Three identical servo motors drive each robot's main axes, so 900 shafts are needed a year. Positions run from the flange face, positive toward the output. Two 35 × 72 × 17 ball bearings sit at −25 to −8 and −166 to −149, and a lip seal runs on 35 mm near zero. A rotor of 55 mm bore is bonded on from −136.5 to −36.5. A brake hub of 30 mm bore, with an 8 × 7 × 25 key, sits at −203 to −173. Gears of 32 mm bore seat at 6 and reach to 60, with a 10 × 8 × 50 key and an M10 end screw. A magnet carrier with an 8 mm socket, 5.5 mm deep, is glued on at −238. Peak torque is 100 N m, and a gear may press sideways with 3.2 kN at 47.

The sideways press bends the shaft most at the front bearing: 3.2 kN × 63.5 mm = 203 N m, or 48 MPa in 35 mm. That load turns with every revolution and there are keyways near by, so I choose tempered 42CrMo4 bar.

The shaft is turned, with diameters that fall away from a 61 mm collar. The rotor slides on from the rear and stops against it. The front bearing rests on a 41 mm step, and so does the rear one.

The bonded rotor asks little: 100 N m over its bore is about 0.2 MPa of shear.

Bearing, brake and gear seats are ground, and the front journal is hardened, because the seal's lip runs there. The output ends at 59.5 mm, half a millimetre short of the gear, so the end screw clamps the gear and not the shaft. Behind the brake's seat a slim 14 mm tail ends in a spigot for the carrier.

The part in OpenSCAD (millimetres):

```openscad
// Large motor shaft.

$fn = 96;

LEAD = 0.8;  // lead-in of pilots and seats
PLAY = 0.04;
TIGHT = 0.02;  // half of it is added to the diameter of the bearing journals, for a press fit
PITCH = 1.5;  // M10
TAP_DRILL = 8.5;
POINT = 0.3;  // a drill's point, as a part of its diameter

shield = 20;
shaft = 32;
shaft_length = 60;
shoulder = 6;
key = [10, 8, 50];  // width, height, length
end_screw = [10, 25];
journal_d = 35;
bearing_width = 17;
wave_height = 3;
stack_length = 100;
windings = 9;
rotor_bore = 55;
brake_length = 77.3;
brake_bore = 30;
brake_key = [8, 7, 25];
hub_length = 30;

SPIGOT = 5;
GLUE = 0.05;
BOARD = 1.6;
MAGNET_GAP = 2.4;  // the gap is to the board
CARRIER_D = 12;
CARRIER_LENGTH = 15;
CARRIER_BORE = 8;
CARRIER_SPIGOT = 5;
KEYWAY = 5;  // DIN 6885: depth in the shaft
BRAKE_KEYWAY = 4;

// Heights in the motor, from the front bearing back to the encoder board
front = -shield - SPIGOT;
core = front - windings - 2.5;
back = core - stack_length;
wall = back - windings - 3.5;
brake = wall - bearing_width - wave_height - 3;
board = round(brake - brake_length - 8);
tail = board + BOARD + MAGNET_GAP;

journal = journal_d + TIGHT / 2;
end = shaft_length - 0.5;
hub = brake - 1;
brake_seat = brake_bore - PLAY / 2;
rotor_seat = rotor_bore - GLUE;
neck = hub - hub_length - 2;
drive_seat = shaft - PLAY / 2;
carrier = tail + CARRIER_LENGTH;

// (r, z) points of one diameter; low and high chamfer its ends
function span(d, z0, z1, low = 0, high = 0) = concat(
    low > 0 ? [[d / 2 - low, z0]] : [],
    [[d / 2, z0 + low], [d / 2, z1 - high]],
    high > 0 ? [[d / 2 - high, z1]] : []
);

module turned_shaft() {
    rotate_extrude()
        polygon(concat(
            [[0, carrier - CARRIER_SPIGOT]],
            span(CARRIER_BORE - GLUE, carrier - CARRIER_SPIGOT, carrier, low = 0.5),
            span(CARRIER_D + 2, carrier, neck, low = 0.3),
            span(brake_seat, neck, hub, low = 0.5),
            span(journal, hub, wall, low = 0.3),
            span(journal_d + 6, wall, back - 2),
            span(rotor_seat, back - 2, core, low = LEAD),
            span(rotor_bore + 6, core, front - 3, 0.3, 0.3),
            span(journal_d + 6, front - 3, front),
            span(journal, front, shoulder, high = 0.3),
            span(drive_seat, shoulder, end, high = LEAD),
            [[0, end]]
        ));
}

// A keyway with round ends, from its floor at x outward, centred on z
module keyway(x, z, size) {
    translate([x, 0, z])
        rotate([0, 90, 0])
            linear_extrude(size[1])
                hull()
                    for (side = [-1, 1])
                        translate([side * (size[2] - size[0]) / 2, 0])
                            circle(d = size[0]);
}

// A tapped hole, down from z = 0
module tapped(thread, thread_depth) {
    r = TAP_DRILL / 2;
    depth = thread_depth + 3 * PITCH;
    rotate_extrude()
        polygon([
            [0, -depth - POINT * TAP_DRILL],
            [r, -depth],
            [r, -thread_depth],
            [thread / 2, -thread_depth],
            [thread / 2, 0.5],
            [0, 0.5]
        ]);
}

difference() {
    turned_shaft();

    // The output's and the brake's keyway
    keyway(shaft / 2 - KEYWAY, (shoulder + shaft_length) / 2, key);
    keyway(brake_bore / 2 - BRAKE_KEYWAY, hub - hub_length / 2, brake_key);

    translate([0, 0, end])
        tapped(end_screw[0], end_screw[1]);
}
```
